Hold a bought thruster crosswise under a 20 mm square bar of an underwater vehicle's frame. The thruster has a smooth plastic motor body, 52 mm in diameter and 47 mm long between a groove and its own fixing lug, gives 21.6 N along its axis, and weighs 0.7 kg in air. Its axis runs parallel to the bar, 60 mm below the bar's axis and 6 mm aft of it. The bar's aft face has a 6 mm slot that takes M5 nuts. The user must be able to turn the thruster and shift it along its axis before fixing it, and must not mark its body. Two are needed a year, for salt water.

Turning and shifting the thruster rules out bolting it at fixed holes, so a split band grips the body all round. It is 30 mm wide and 5 mm thick, which spreads the squeeze over the plastic.

A slit of 1.2 mm runs out through a lug, and two M4 screws, 16 mm apart, draw it shut. They thread into the lug's far half, so no nuts are needed.

An ear 8 mm thick rises to the bar's aft face and takes two M5 screws, also 16 mm apart. The thrust of 21.6 N acts 60 mm below them; its 1.3 N m puts about 81 N on each. The lug stands 45 degrees from the ear, with the M4 heads on the side away from it, where a key can reach.

The outline is milled from 6061-T6 plate and then slit with a saw. The band's corners with lug and ear are filleted at 4.2 mm. It is tumbled and anodised.

The model, in build123d:

```python
"""Thruster clamp. Two screws draw the slit shut round the bow thruster's motor."""

import math
from build123d import *

BAR = 20
THRUSTER_D = 52
BOW_THRUSTER_AFT = 6
BOW_THRUSTER_DROP = 60
BAND_W = 30
BAND_T = 5
BAND_EAR = 8
BAND_SCREWS = (-8, 8)
PINCH_TURN, PINCH_W, PINCH_HOLE, PINCH_SLIT = 45, 16, 36, 1.2
PITCH = {3: 0.5, 4: 0.7, 5: 0.8, 6: 1, 8: 1.25}
CLEAR = {3: 3.4, 4: 4.5, 5: 5.5, 6: 6.6}
PORT, STARBOARD, AFT, AHEAD, UP, DOWN = (Vector(*v) for v in ((1, 0, 0), (-1, 0, 0), (0, 1, 0), (0, -1, 0), (0, 0, 1), (0, 0, -1)))


def on(origin, z=UP, x=None):
    return Location(Plane(origin=origin, x_dir=x, z_dir=z))


def hole(at, along, d, depth, **finish):
    """A drilled hole, full size to its depth; finish: tap, tap_depth, pitch, ream, countersink."""
    return dict(at=tuple(at), along=tuple(along), d=d, depth=depth, **finish)


def tapped(at, along, size, depth, pitch=None):
    fine = {"pitch": pitch} if pitch else {}
    pitch = pitch or PITCH[size]
    return hole(at, along, round(size - pitch, 2), depth + 3 * pitch, tap=size, tap_depth=depth, **fine)


def drill(holes):
    """Cuts the holes, each with its drill point, and its thread at the major diameter."""
    cutters = []
    for h in holes:
        r, depth = h.get("ream", h["d"]) / 2, h["depth"]
        mouth = [(r, 0)]
        if "tap" in h:
            mouth = [(h["tap"] / 2, 0), (h["tap"] / 2, h["tap_depth"]), (r, h["tap_depth"])]
        if "countersink" in h:
            mouth = [(h["countersink"] / 2, 0), (r, h["countersink"] / 2 - r)]
        section = Wire.make_polygon([(u, 0, z) for u, z in [(0, 0), *mouth, (r, depth), (0, depth + 0.6 * r)]])
        cutters.append(Solid.revolve(Face(section), 360, Axis.Z).moved(on(h["at"], h["along"])))
    add(cutters, mode=Mode.SUBTRACT)


def outline(corners, plane=Plane.XY):
    """A sketch through corners (u, v), or (u, v, r) where the corner is rounded."""
    with BuildSketch(plane) as sketch:
        add(Face(Wire.make_polygon([c[:2] for c in corners])))
        for u, v, radius in (c for c in corners if len(c) == 3):
            fillet(sketch.vertices().sort_by_distance((u, v, 0))[0], radius)
    return sketch.sketch


HALF = BAR / 2
BAND_R, PINCH_END, EAR_FACE, EAR_TURN = THRUSTER_D / 2 + BAND_T, PINCH_HOLE + 6, HALF - BOW_THRUSTER_AFT, Rot(0, 0, -PINCH_TURN)
THRUSTER_CLAMP_HOLES = [h for z in BAND_SCREWS for h in (
    hole((EAR_TURN * Pos(EAR_FACE + BAND_EAR, BOW_THRUSTER_DROP, z)).position, STARBOARD.rotate(Axis.Z, -PINCH_TURN), CLEAR[5], BAND_EAR + 1),
    tapped((-PINCH_W / 2, PINCH_HOLE, z), PORT, 4, PINCH_W + 2), hole((-PINCH_W / 2, PINCH_HOLE, z), PORT, CLEAR[4], (PINCH_W - PINCH_SLIT) / 2 - 0.3))]


def band_outline():
    """Drawn about the thruster's axis, z. The lug that is pinched points along y; the ear lies on the bar's aft face, and points up, which is 45 degrees from y toward x."""
    ear, top = (EAR_FACE, EAR_FACE + BAND_EAR), BOW_THRUSTER_DROP + 8
    with BuildSketch(Plane.XY.offset(-BAND_W / 2)) as sketch:
        Circle(BAND_R)
        add(outline([(-PINCH_W / 2, 0), (PINCH_W / 2, 0), (PINCH_W / 2, PINCH_END, 1), (-PINCH_W / 2, PINCH_END, 1)]))
        add(EAR_TURN * outline([(ear[0], 0), (ear[1], 0), (ear[1], top, 1), (ear[0], top, 1)]))
        fillet(sketch.vertices().filter_by(lambda v: abs(math.hypot(v.X, v.Y) - BAND_R) < 0.01 and v.Y > HALF), 4.2)
    return sketch.sketch


with BuildPart() as part:
    extrude(band_outline(), BAND_W)
    Hole(THRUSTER_D / 2)
    Box(PINCH_SLIT, PINCH_END, BAND_W, align=(Align.CENTER, Align.MIN, Align.CENTER), mode=Mode.SUBTRACT)
    drill(THRUSTER_CLAMP_HOLES)

result = part.part
```
